We need a threaded seat for the drain plugs of a coolant tank made of 2.5 mm steel sheet.

The plug is a standard M16 x 1.5 screw plug with 10 mm of thread. It seals with a copper ring, 20 mm outside and 1.5 mm thick, under its 21 mm head. The tank's wall has an 18 mm hole at each plug, and the seat goes on the outside, in line with the hole. At the lower plug the wall ends 14 mm below the hole's centre. Outward there is free space.

The coolant stands no more than about 125 mm deep, so pressure hardly counts. The thread has to survive being opened with a spanner for years, and the joint to the wall must stay tight. There are two on each saw, which makes 800 a year.

The sheet cannot hold the plug by itself: 2.5 mm is less than two turns of a 1.5 mm pitch. A boss on the outside gives the thread its length. The plug reaches 8.5 mm into it past the sealing ring, which is more than five turns.

I turn the boss from S235 bar, because it must be welded tight to a steel tank. Thread and sealing face are cut in one set-up, so the face is square to the thread and the copper ring is pressed evenly.

The outside is 26 mm. That leaves 5 mm of wall round the thread, covers the 18 mm hole with 4 mm to spare all round, and keeps the boss above the wall's lower edge. The height of 14 mm is more than the plug needs, so its end stays out of the tank. A 1 mm chamfer leaves a sealing face of 24 mm, wider than the ring.

The part in CadQuery (millimetres):

```python
"""Drain boss."""

import cadquery as cq

# M16x1.5
result = (
    cq.Workplane("XZ")
    .polyline([(8, 0), (13, 0), (13, 13), (12, 14), (8, 14)])
    .close()
    .revolve(360, (0, 0, 0), (0, 1, 0))
)
```
